The cast base of an industrial robot has a hand hole through which fitters reach the 400 V motor cables. It needs a cover.

1. Close an opening 160 mm wide and 96 mm high, with corners of 25 mm radius, in a flat, nearly upright cast pad.
2. Fasten to four M6 threads, 13 mm deep, at ±93 mm across and ±49 mm up from the opening's centre.
3. Stay within the pad's flat, 216 mm wide and 125 mm high about the same centre.
4. Keep hands and cardboard dust out, and stand a knock from a boot or broom. It carries no other load.
5. Come off with a common key; it is opened only to work on the cables.
6. Indoors, 5 to 40 °C. 300 a year.

A flat plate is enough, as the pad is flat and nothing loads it. I cut it by laser from 2 mm DC01 sheet: 300 a year would not repay a press tool, and a plain outline needs no bending.

At 208 x 120 mm it laps the opening by 24 mm at the sides and 12 mm above and below, and stays inside the pad's flat. The four holes are 6.6 mm, for M6 with some play, and lie 11 mm in from both edges, which leaves 7.7 mm of metal outside each. Corners of 10 mm radius leave no points to catch a sleeve. The plate is tumbled to take off the laser's edge, then painted against rust. Paint all over would leave a hazard: under the screw heads it can insulate the plate from the earthed base, and a chafed 400 V core could then make the cover live. So each hole is masked to 11 mm across on the outer face before painting; the 10 mm screw heads then bear on bare steel and earth the plate through the base's threads, which is checked with a meter once it is fitted. A smear of grease then keeps rust off the 0.5 mm of bare steel round each head. The cover has no gasket: it has to stop dust and fingers, not water.

The part in build123d (millimetres):

```python
"""Base cover."""

import math
from dataclasses import dataclass
from build123d import *

PITCH = {3: 0.5, 4: 0.7, 5: 0.8, 6: 1, 8: 1.25, 10: 1.5, 12: 1.75, 16: 2, 20: 2.5}
CLEAR = {4: 4.5, 5: 5.5, 6: 6.6, 8: 9, 10: 11, 12: 13.5, 16: 17.5, 20: 22, 24: 26}


def corners_of(x, y, centre=(0, 0)):
    return tuple((centre[0] + i * x / 2, centre[1] + j * y / 2) for i, j in ((1, 1), (-1, 1), (-1, -1), (1, -1)))


def outline(corners, inset=0):
    """A face of lines and tangent arcs through corners (x, y) or (x, y, radius), anticlockwise; (x, y, radius, "eye") is a round end about (x, y)."""
    circles = [(Vector(c[0], c[1]), c[2] if len(c) == 4 else 0) for c in corners]
    headings = [math.atan2((b - a).Y, (b - a).X) + math.asin((ra - rb) / (b - a).length) for (a, ra), (b, rb) in zip(circles, circles[1:] + circles[:1])]

    def right(heading):
        return Vector(math.sin(heading), -math.cos(heading))

    arcs = []
    for k, (corner, (centre, radius)) in enumerate(zip(corners, circles)):
        come, turn = headings[k - 1], (headings[k] - headings[k - 1]) % math.tau
        if len(corner) == 3:
            turn = (turn + math.pi) % math.tau - math.pi
            radius = math.copysign(corner[2], turn)
            centre = centre - right(come + turn / 2) * (radius / math.cos(turn / 2))
        arcs.append([centre + right(come + turn * f) * (radius - inset) for f in (0, 0.5, 1)] if radius else [centre])
    edges = []
    for arc, following in zip(arcs, arcs[1:] + arcs[:1]):
        if len(arc) == 3:
            edges.append(Edge.make_three_point_arc(*arc))
        edges.append(Edge.make_line(arc[-1], following[0]))
    return Face(Wire(edges))


def profile(corners):
    """A half section (radius, z), for revolving about Z."""
    return Plane.XZ * outline(corners)


@dataclass(frozen=True)
class Holes:
    """A pattern of holes: "drill", "ream" or "tap". A blind thread is drilled three pitches deeper."""

    name: str
    plane: Plane
    points: tuple
    d: float
    depth: float
    how: str = "drill"
    through: bool = False
    fine: float = 0
    sink: float = 0
    counterbore: tuple = ()

    @property
    def pitch(self):
        return self.fine or PITCH[self.d]

    def places(self, lift=0):
        return [self.plane.location * Pos(x, y, lift) for x, y in self.points]

    def tools(self):
        r, side = self.d / 2, []
        if self.how == "tap" and not self.through:
            side = [(r - self.pitch / 2, -self.depth - 3 * self.pitch), (r - self.pitch / 2, -self.depth)]
        side.append((r, -self.depth))
        if self.sink:
            side += [(r, r - self.sink / 2), (self.sink / 2, 0)]
        elif self.counterbore:
            side += [(r, -self.counterbore[1]), (self.counterbore[0] / 2, -self.counterbore[1])]
        tool = Solid.revolve(profile([(0, side[0][1]), *side, (side[-1][0], 0.5), (0, 0.5)]), 360, Axis.Z)
        return [place * tool for place in self.places()]


BASE_DRAFT = 1.1
HAND_HOLE_Y = 315
BASE_COVER = (208, 120)
HAND_HOLE_FACE = Plane(Pos(0, HAND_HOLE_Y, 10) * Rot(BASE_DRAFT - 90, 0, 0) * Pos(0, -114))
BASE_COVER_SCREWS = Holes("cover screws", HAND_HOLE_FACE, corners_of(186, 98), 6, 13, "tap")
COVER_T = 2

with BuildPart() as cover:
    with BuildSketch():
        RectangleRounded(*BASE_COVER, 10)
        with Locations(*BASE_COVER_SCREWS.points):
            Circle(CLEAR[6] / 2, mode=Mode.SUBTRACT)  # masked to 11 mm across on the outer face before painting: the screw heads earth the plate
    extrude(amount=COVER_T)

result = cover.part
```
